A probe pole, an anodised tube of 35 mm, slides up and down under the boat's bridge. We need its guide, 40 a year.

Measure down from the mounting plate above. The plate has a 36 mm hole for the pole and six 4.5 mm countersunk holes on a 46 mm circle, the first at 0 degrees, for M4 x 20 screws. The plate is 6 mm thick.

Three fittings reach the pole through the guide:
- cable gland M12 x 1.5, at 90 degrees, 11 mm down
- guide screw M8, at 90 degrees, 35 mm down
- index plunger M10 x 1, thread 7 mm long, at 180 degrees, 92 mm down

Each seats on a flat up to 20 mm across, 26 mm from the axis. All must stay dry; the water is about 220 mm down.

Worst load: 100 N sideways on the pole, 688 mm down. There is grit, and no one will grease it.

An ungreased bearing that gets wet calls for acetal: it slides on anodised aluminium and hardly swells, so a close bore stays free. I turn it and then mill the seats.

The bore is 35.3 mm. Over a length of 109 mm, that 0.3 mm of play lets the pole's tip wander less than 2 mm each way. The lower end stays over 100 mm above the water.

The outside is 55 mm. At the seats this leaves 8.3 mm of wall, enough for the plunger's 7 mm thread. Each seat is a 20 mm spot face, 1.5 mm deep.

The six M4 holes are tapped 16 mm deep. With 100 N at 688 mm the guide pries on its rim, and the worst screw pulls about 570 N. It has 14 mm of thread in the plastic, so the stress there is only a few MPa. The gland passes midway between two of these screws, with about 3.5 mm to each.

The model, in OpenSCAD:

```openscad
// Sleeve. Screwed under its flange; the pole's plain bearing. It carries the lead's gland, the guide screw and the plunger, all above water.

$fn = 96;

CHAMFER = 0.5;
END_CHAMFER = 1;
OUTER_D = 35;
POLE_PLAY = 0.3;
SLEEVE_D = 55;
SLEEVE_L = 109;
SLEEVE_PCD = 46;
SLEEVE_FLAT = 26;
SLEEVE_SPOT = 20;
SLEEVE_SCREWS = [0:60:300];
SCREW_D = 4;
SLEEVE_THREAD = 16;
SLEEVE_PORTS = [  // angle, height, thread
    [90, -11, 12],   // gland
    [90, -35, 8],    // guide
    [180, -92, 10],  // plunger
];
eps = 0.01;

// A place on a round piece, its z axis pointing outward.
module radial(angle, radius, z) {
    rotate([0, 0, angle])
        translate([radius, 0, z])
            rotate([0, 90, 0])
                children();
}

module body() {
    r = SLEEVE_D / 2;
    bore = (OUTER_D + POLE_PLAY) / 2;
    rotate_extrude()
        polygon([
            [bore + END_CHAMFER, -SLEEVE_L],
            [r - END_CHAMFER, -SLEEVE_L],
            [r, -SLEEVE_L + END_CHAMFER],
            [r, 0],
            [bore + CHAMFER, 0],
            [bore, -CHAMFER],
            [bore, -SLEEVE_L + END_CHAMFER],
        ]);
}

module port(angle, z, size) {
    radial(angle, 0, z)
        cylinder(d = size, h = SLEEVE_D / 2 + eps);
    radial(angle, SLEEVE_FLAT, z)
        cylinder(d = SLEEVE_SPOT, h = SLEEVE_D / 2 - SLEEVE_FLAT + eps);
}

difference() {
    body();
    for (angle = SLEEVE_SCREWS)
        rotate([0, 0, angle])
            translate([SLEEVE_PCD / 2, 0, -SLEEVE_THREAD])
                cylinder(d = SCREW_D, h = SLEEVE_THREAD + eps);
    for (p = SLEEVE_PORTS)
        port(p[0], p[1], p[2]);
}
```
